- Upright shaft that carries one rotor of a toy quadcopter.
- Datum: the lower face of the lower bush; up is positive.
- Two oiled bronze bushes, 1.5 mm bore, from 0 to 2.0 mm and from 17.4 to 19.4 mm.
- Below: a plastic gear with a blind bore, 1.47 mm wide and 6.65 mm deep. At rest its top face is at -0.55 mm.
- Above: a plastic rotor adapter with a blind bore, 1.27 mm wide and 4.7 mm deep. At rest it stands on the upper bush.
- Neither may slip at 12 mN m, the torque of a blocked motor, or pull off under 0.36 N of lift.
- Fitting: the gear goes on first, then the shaft passes up through both bushes, then the adapter goes on.
- Up to 5,100 rpm, in damp air, with no care from the owner.
- 400,000 are needed each year.

The two blind bores and the bushes set the length: 6.65 + 0.55 + 19.4 + 4.7 = 31.3 mm.

Stainless 420 resists damp air and hardens, so the journal wears slowly in bronze. The blank is cut from 1.5 mm wire and pointed in a header, which suits this quantity. It is then knurled at both ends, hardened, and ground without centres.

There are three diameters. The lower 6.65 mm stays at the wire's 1.5 mm, and its knurl bites in the gear. The journal is ground to 1.46 mm, which leaves 0.04 mm in the bushes. The top 4.7 mm is 1.3 mm, because this end has to pass both bushes after knurling: its crests rise to 1.45 mm at most.

That tip is the weakest section. A blocked motor twists it to 16 × 12 / (π × 1.3³) = 28 MPa, far below what hardened steel bears. Chamfers of 0.15 mm start the ends into their bores.

The part in FreeCAD (millimetres):

```python
"""Rotor shaft. Its origin is its lower end, at rest 7.2 mm below the lower face of the lower bush.

Heights that end in _Z are above the floor on which the quadcopter stands.
"""

import FreeCAD as App
import Part
from FreeCAD import Vector

END_FLOAT = 0.55  # left when gear and adapter are pressed home on the shaft's ends; the nylon that holds the bushes swells into it in damp air
SHAFT_Z = 13.8
SHAFT_L = 31.3
SHAFT_D = 1.5  # the wire, knurled in the gear
JOURNAL_D = 1.46
SHAFT_TIP_D = 1.3  # before it is knurled; the crests rise to 1.45 at most, and pass the bushes
SHAFT_CHAMFER = 0.15
DECK_Z = 21  # lower face of the lower bush
TOWER_Z = 40.4  # upper face of the upper bush


def shaft_profile(journal_d):
    """Radius and height, from the gear's end up."""
    gear, tip, c = DECK_Z - END_FLOAT - SHAFT_Z, TOWER_Z - SHAFT_Z, SHAFT_CHAMFER
    return [(0, 0), (SHAFT_D / 2 - c, 0), (SHAFT_D / 2, c), (SHAFT_D / 2, gear), (journal_d / 2, gear), (journal_d / 2, tip - c),
            (SHAFT_TIP_D / 2, tip), (SHAFT_TIP_D / 2, SHAFT_L - c), (SHAFT_TIP_D / 2 - c, SHAFT_L), (0, SHAFT_L)]


points = [Vector(r, 0, z) for r, z in shaft_profile(JOURNAL_D)]
profile = Part.Face(Part.makePolygon(points + points[:1]))
shaft = profile.revolve(Vector(0, 0, 0), Vector(0, 0, 1), 360)

result = shaft
Part.show(result)
```
